What we need is the fixed pin on which an idler gear turns, at the side of a robot's wrist.

It stands in an aluminium body, in a blind hole of 16 H7, 15 mm deep. Take the body's face as zero, outward positive. The gear comes with its ball bearing, 15 × 35 × 11, which must sit from 5 to 16 mm. Its inner ring stands still and has to be held fast, yet the gear must come off without taking the pin out of the body. A washer of 18 × 2 mm is available, and a cover closes the space at 25 mm.

The gear pushes sideways with 980 N at peak, at 10.5 mm, and the push reverses. Everything lies in grease. Make 200 a year.

The pin is a short cantilever with a reversing load. It is turned from tempered 42CrMo4, and its two fits are ground.

The shank is 16.04 mm across and 14 mm long, pressed into the 16 mm hole. At the face the load gives 980 × 10.5 = 10.3 N m, or about 26 N/mm² in the pin.

A collar, 21 mm across and 5 high, does two jobs: it seats on the body's face, so the press stops at the right depth, and it carries the bearing's inner ring at the right height.

The journal is 14.995 mm, a close slide, because the ring stands still under the load's direction and can be clamped instead of pressed. The bearing's bore is 14.992 to 15 mm, so the fit runs from 0.003 mm tight to 0.005 mm loose, and the tightest rings need a light tap. The pin ends at 15 mm, 1 mm below the ring's face, so an M5 screw in its end pulls the washer onto the ring and not onto the pin. Taking out that screw frees the gear. A tight ring then has to be drawn off, and the pin stays in the body, where its shank is at least 16.04 − 16.018 = 0.022 mm tight.

CAD program (CadQuery, mm):

```python
"""Idler stud. Pressed into the yoke, the aluminium body, whose face is at z = 110 here; +Z points outward. The bearing slides onto it, and is clamped by a washer."""

import cadquery as cq

EDGE = 0.5
TIGHT = 0.02
PITCH = {3: 0.5, 4: 0.7, 5: 0.8, 6: 1, 8: 1.25, 10: 1.5, 12: 1.75, 16: 2}


class Screw:
    """A cap screw, and the thickness that it passes before its thread begins."""

    def __init__(self, d, length, grip):
        self.d = d
        self.length = length
        self.grip = grip

    @property
    def thread(self):
        return self.length - self.grip + 2 * PITCH[self.d]


class Bearing:
    def __init__(self, name, bore, outside, width):
        self.name = name
        self.bore = bore
        self.outside = outside
        self.width = width


STUD_D, STUD_SUNK, IDLER_BEARING_Y = 16, 14, 115
IDLER_BEARING = Bearing("6202", 15, 35, 11)
END_SCREW = Screw(5, 12, 3)
YOKE_NEAR = 110


def point_of(d):
    return 0.3 * d


IDLER_CLIP_Y = IDLER_BEARING_Y + IDLER_BEARING.width
STUD_SHANK, STUD_JOURNAL = STUD_D + 2 * TIGHT, IDLER_BEARING.bore - 0.005

end = IDLER_CLIP_Y - 1

# Collar, journal and shank; outer corners are chamfered
stud = (
    cq.Workplane("XY", origin=(0, 0, YOKE_NEAR))
    .circle(21 / 2)
    .extrude(IDLER_BEARING_Y - YOKE_NEAR)
    .faces("<Z or >Z").edges().chamfer(EDGE)
    .faces(">Z").workplane()
    .circle(STUD_JOURNAL / 2)
    .extrude(end - IDLER_BEARING_Y)
    .faces(">Z").edges().chamfer(EDGE)
    .faces("<Z").workplane()
    .circle(STUD_SHANK / 2)
    .extrude(STUD_SUNK)
    .faces("<Z").edges().chamfer(EDGE)
)

# Blind thread for the end screw
pitch = PITCH[END_SCREW.d]
core = round(END_SCREW.d - pitch + 0.01, 1)
thread = END_SCREW.thread
depth = thread + 2 * pitch
tap = (
    cq.Workplane("XZ", origin=(0, 0, end))
    .polyline([
        (0, 1),
        (0, -depth - point_of(core)),
        (core / 2, -depth),
        (core / 2, -thread),
        (END_SCREW.d / 2, -thread),
        (END_SCREW.d / 2, 1),
    ])
    .close()
    .revolve(360, (0, 0, 0), (0, 1, 0))
)

result = stud.cut(tap)
```
